The part joins three ball joints below to a rotary stage above. It sits high on a moving mechanism, so keep it light and flat.

Datum: centre of the top face.
- Above: a 32 mm square housing with M2 screws at (±12.9, ±7.5), 2 mm dowels at (14.2, -3.9) and (-14.2, 3.9), and a 4 mm bore in the middle. Under it hang a spring and its screw heads, 1.6 mm deep. They cover a strip 12.3 x 6.4 mm that starts near (0, -8.5) and runs toward 135 degrees.
- Below: three studs at r = 20, at -60, 60 and 180 degrees, with ball centres 6.8 mm under the top. Each ends in a flange 3.95 mm wide and 0.5 mm thick, whose upper face is 5.26 mm above the ball's centre. A bar 13.6 mm long, set crosswise, clamps it with M1.6 screws 5 mm either side.

Weight carried: 2.5 N. 60 a year.

A disc suits three joints on a circle, so I turn it from 6061-T6: 45 mm wide and 4 mm thick, with the 4 mm bore made in the same setting. The rest is milled.

The studs' flanges must end 6.8 - 5.26 = 1.54 mm below the top. I cut three notches from below, 15 mm wide from r = 17.6 outward, which leaves a 2 mm roof. In each roof a 4 mm recess, 0.46 mm deep, takes the flange. That leaves it 0.04 mm proud, so the clamping bar grips it and not only the roof. The recess depth is held to 0.02 mm for this reason. The notches also hide the bars.

On top, a pocket 1.9 mm deep, turned to 135 degrees, clears the hanging spring and screw heads, with 2.1 mm of floor left. Threads and dowel holes go right through, which makes them easy to clean.

The model, in CadQuery:

```python
"""Platform."""

from math import cos, radians, sin
import cadquery as cq


def four(x, y):
    return [(a * x, b * y) for a in (1, -1) for b in (1, -1)]


def turned(points, *angles):
    return [(x * cos(radians(a)) - y * sin(radians(a)), x * sin(radians(a)) + y * cos(radians(a))) for a in angles for x, y in points]


M16, M2 = 1.6, 2
DOWEL_FREE = 2.02
LEAD_IN = 0.2
BAR_LEAD_IN = 0.1
EDGE = 0.2
FRAME_PLAY = 0.2
SHORT_LEAF_W = 6.4
SHORT_LEAF_TIP = -1.6
SHORT_LEAF_ARM = 9.1
SHORT_LEAF_X = (SHORT_LEAF_TIP, SHORT_LEAF_ARM + M16)
LEAF_ROOM_X = (SHORT_LEAF_X[0] - FRAME_PLAY, SHORT_LEAF_X[1] + FRAME_PLAY)
LEAF_ROOM_W, LEAF_ROOM_R = SHORT_LEAF_W + 2 * FRAME_PLAY, 1.6
LEG_ANGLES = {"a": -60, "b": 60, "c": 180}
BALL_R = 20
BAR_PITCH = 10
FLANGE_SEAT_D = 4
FLANGE_H = 0.5
FLANGE_PROUD = 0.04
FLANGE_SEAT_DEEP = FLANGE_H - FLANGE_PROUD
PLATFORM_D, PLATFORM_T, NOTCH_W, NOTCH_R, NOTCH_ROOF, NOTCH_CORNER = 45, 4, 15, 17.6, 2, 1.6
BORE_D = 4
ROTARY_MOUNTS = four(12.9, 7.5)
ROTARY_DOWELS = turned([(14.2, -3.9)], 0, 180)
ROTARY_DRIVE = (0, -8.5)
ROTARY_LEAF_ANGLE = 135
LEAF_POCKET_DEEP = 1.9
BAR_SCREWS, STUD_SEATS = [(BALL_R, y * BAR_PITCH / 2) for y in (1, -1)], turned([(BALL_R, 0)], *LEG_ANGLES.values())

notch = (
    cq.Workplane("XY", origin=(NOTCH_R, 0, -PLATFORM_T))
    .box(NOTCH_W, NOTCH_W, PLATFORM_T - NOTCH_ROOF, centered=(False, True, False))
    .edges("|Z")
    .fillet(NOTCH_CORNER)
)

leaf_pocket = (
    cq.Workplane("XY", origin=(LEAF_ROOM_X[0], 0, -LEAF_POCKET_DEEP))
    .box(LEAF_ROOM_X[1] - LEAF_ROOM_X[0], LEAF_ROOM_W, LEAF_POCKET_DEEP, centered=(False, True, False))
    .edges("|Z")
    .fillet(LEAF_ROOM_R)
    .rotate((0, 0, 0), (0, 0, 1), ROTARY_LEAF_ANGLE)
    .translate((*ROTARY_DRIVE, 0))
)

stud_seats = (
    cq.Workplane("XY", origin=(0, 0, -NOTCH_ROOF))
    .pushPoints(STUD_SEATS)
    .circle(FLANGE_SEAT_D / 2)
    .extrude(FLANGE_SEAT_DEEP)
)

platform = (
    cq.Workplane("XY")
    .circle(PLATFORM_D / 2)
    .extrude(-PLATFORM_T)
    .edges("%CIRCLE")
    .chamfer(EDGE)
    .faces(">Z")
    .workplane(origin=(0, 0, 0))
    .hole(BORE_D)
)
for angle in LEG_ANGLES.values():
    platform = platform.cut(notch.rotate((0, 0, 0), (0, 0, 1), angle))

platform = (
    platform.cut(leaf_pocket)
    .faces(">Z")
    .workplane(origin=(0, 0, 0))
    .pushPoints(ROTARY_MOUNTS)
    .cskHole(M2, M2 + 2 * LEAD_IN, 90)
    .pushPoints(turned(BAR_SCREWS, *LEG_ANGLES.values()))
    .cskHole(M16, M16 + 2 * BAR_LEAD_IN, 90)
    .pushPoints(ROTARY_DOWELS)
    .cskHole(DOWEL_FREE, DOWEL_FREE + 2 * LEAD_IN, 90)
    .cut(stud_seats)
)

result = platform
```
